Each drive wheel of a 10 t cart is turned by a pinion through a gear fixed to its hub. Design that gear.

Datum: the hub's end face, on the wheel's axis.

- Pinion: 13 teeth, module 6, 20°, profile shift +0.35, 58 mm wide. Its middle is 40 mm from the datum, at 147 mm between axes.
- Hub: 176 mm across its face, with a bore of 124.96 mm that is free for the first 5 mm. It has eight M10 threads on a 151 mm circle, and two 10 mm dowels opposite each other on the same circle, midway between threads, that stand out 12 mm.
- An 82 mm spacer stands still in the middle.
- A guard plate, slotted 186 mm wide, stands 5 to 8 mm from the datum. The guard's far wall is at 72 mm, and its inside radius is 118 mm.
- Peak torque is 2,850 N m, both ways. Grease lubrication.
- Any gear must fit any hub. 120 a year.

The centres fix the tooth count: 2 × 147/6 − 13 = 36. A shift of −0.35 balances the pinion's. At the pitch radius of 108 mm the peak force is 26.4 kN. On 52 mm of width, with a form factor of 0.35, that is 240 MPa, so I take 42CrMo4 with hardened teeth.

A collar 14 mm long and 176 mm across carries the teeth past the guard plate, and gives the hob its run-out. The outside, 223.8 mm, clears the guard by 6 mm.

A ground pilot, 124.88 mm across and 4 mm long, centres the ring alone. The dowel holes are 10.1 mm, so scatter in the hub's dowels does no harm, and blind, so a dowel can't walk out. Eight 10.9 screws at 45 kN hold 8 × 45 × 0.15 × 75.5 mm = 4.1 kN m by friction. Their heads lie in a recess 14 mm deep. The 84 mm bore clears the spacer.

CAD program (FreeCAD, mm):

```python
"""Gear ring. Seats on the hub at z = 0, piloted in the hub's bore, with a gap on +x."""

import math
import FreeCAD as App
import Part
from FreeCAD import Vector

SIDES = (1, -1)
Z = Vector(0, 0, 1)
BOSS_D = 176
BEARING_OD = 125
CUP_BORE = BEARING_OD - 0.04
SPACER_D = 82
MODULE = 6
WHEEL_TEETH = 36
SHIFT = 0.35
BACKLASH = 0.3
PRESSURE_ANGLE = 20
GEAR_W = 52
TOOTH_CHAMFER = 1.5
ROOT_LAND = 1.3
GEAR_OD = MODULE * (WHEEL_TEETH + 2 - 2 * SHIFT)
GEAR_COLLAR, GEAR_BORE, GEAR_RECESS_D, GEAR_RECESS, PILOT_L = 14, SPACER_D + 2, 170, 14, 4
GEAR_L = GEAR_COLLAR + GEAR_W
PILOT_D = CUP_BORE - 0.08  # ground after hardening
HUB_PCD = 151
HUB_SCREWS = 8
DOWEL_D = 10
DOWEL_L = 24
DOWEL_ANGLE, DOWEL_DEPTH = 180 / HUB_SCREWS, DOWEL_L / 2 + 1
DOWEL_SLIP = DOWEL_D + 0.1  # the dowels are pressed into the hub and slide into the ring, which only its pilot centres
COLLAR_R = 1
M10_CLEAR = 11


def circle_points(diameter, count, start=0):
    return [Vector(diameter / 2 * math.cos(a), diameter / 2 * math.sin(a), 0) for a in (math.radians(start + 360 * k / count) for k in range(count))]


def tooth_gaps(teeth, shift, start):
    """Involute gaps with rounded roots, as the hob leaves them; the first lies at the start angle."""
    pressure, pitch_r = math.radians(PRESSURE_ANGLE), MODULE * teeth / 2
    base, root, tip = pitch_r * math.cos(pressure), pitch_r + MODULE * (shift - 1.25), pitch_r + MODULE * (shift + 1.1)
    half = (MODULE * (math.pi / 2 - 2 * shift * math.tan(pressure)) + BACKLASH) / 2 / pitch_r - math.tan(pressure) + pressure

    def flank(radius):
        lean = math.acos(base / radius)
        angle = half + math.tan(lean) - lean
        return Vector(radius * math.cos(angle), radius * math.sin(angle), 0)

    def spline(points):
        curve = Part.BSplineCurve()
        curve.interpolate(points)
        return curve.toShape()

    def root_arc(land, foot, side):
        """Arc that leaves the root land along its line and ends at the flank's foot."""
        dx, dy = foot.x - land.x, side * (foot.y - land.y)
        r = (dx**2 + dy**2) / (2 * dx)
        a = (math.pi + math.atan2(dy, dx - r)) / 2
        middle = land + Vector(r + r * math.cos(a), side * r * math.sin(a), 0)
        return Part.Arc(land, middle, foot).toShape()

    foot = max(base + 0.1, root + 0.4 * MODULE)
    upper = [flank(foot + (tip - foot) * (k / 6) ** 1.5) for k in range(7)]
    lower = [Vector(point.x, -point.y, 0) for point in upper]
    land = [Vector(root, s * ROOT_LAND / 2, 0) for s in SIDES]
    crest = Vector(tip + 1, 0, 0)
    edges = [
        Part.LineSegment(land[0], land[1]).toShape(),
        root_arc(land[1], lower[0], SIDES[1]),
        spline(lower),
        Part.LineSegment(lower[-1], crest).toShape(),
        Part.LineSegment(crest, upper[-1]).toShape(),
        spline(upper),
        root_arc(land[0], upper[0], SIDES[0]),
    ]
    gap = Part.Face(Part.Wire(edges))
    return [gap.rotated(Vector(0, 0, 0), Z, start + 360 * k / teeth) for k in range(teeth)]


gaps = tooth_gaps(WHEEL_TEETH, -SHIFT, 0)

# half section of the turned blank, from the boss fillet round to the boss
boss_r, gear_r, bore_r, pilot_r = BOSS_D / 2, GEAR_OD / 2, GEAR_BORE / 2, PILOT_D / 2
section = [
    Vector(boss_r + COLLAR_R, 0, GEAR_COLLAR),
    Vector(gear_r - TOOTH_CHAMFER, 0, GEAR_COLLAR),
    Vector(gear_r, 0, GEAR_COLLAR + TOOTH_CHAMFER),
    Vector(gear_r, 0, GEAR_L - TOOTH_CHAMFER),
    Vector(gear_r - TOOTH_CHAMFER, 0, GEAR_L),
    Vector(GEAR_RECESS_D / 2, 0, GEAR_L),
    Vector(GEAR_RECESS_D / 2, 0, GEAR_L - GEAR_RECESS),
    Vector(bore_r, 0, GEAR_L - GEAR_RECESS),
    Vector(bore_r, 0, 1 - PILOT_L),
    Vector(bore_r + 1, 0, -PILOT_L),
    Vector(pilot_r - 1, 0, -PILOT_L),
    Vector(pilot_r, 0, 1 - PILOT_L),
    Vector(pilot_r, 0, 0),
    Vector(boss_r, 0, 0),
    Vector(boss_r, 0, GEAR_COLLAR - COLLAR_R),
]
lean = COLLAR_R * math.sqrt(0.5)
collar_middle = Vector(boss_r + COLLAR_R - lean, 0, GEAR_COLLAR - COLLAR_R + lean)
collar = Part.Arc(section[-1], collar_middle, section[0]).toShape()
profile = Part.Wire(Part.makePolygon(section).Edges + [collar])
ring = Part.Face(profile).revolve(Vector(0, 0, 0), Z, 360)

ring = ring.cut([gap.extrude(Z * GEAR_L) for gap in gaps])
holes = [Part.makeCylinder(M10_CLEAR / 2, GEAR_L, point) for point in circle_points(HUB_PCD, HUB_SCREWS)]
# blind, so that a dowel can't walk out
holes += [Part.makeCylinder(DOWEL_SLIP / 2, DOWEL_DEPTH, point) for point in circle_points(HUB_PCD, 2, DOWEL_ANGLE)]
ring = ring.cut(holes)

result = ring
Part.show(result)
```
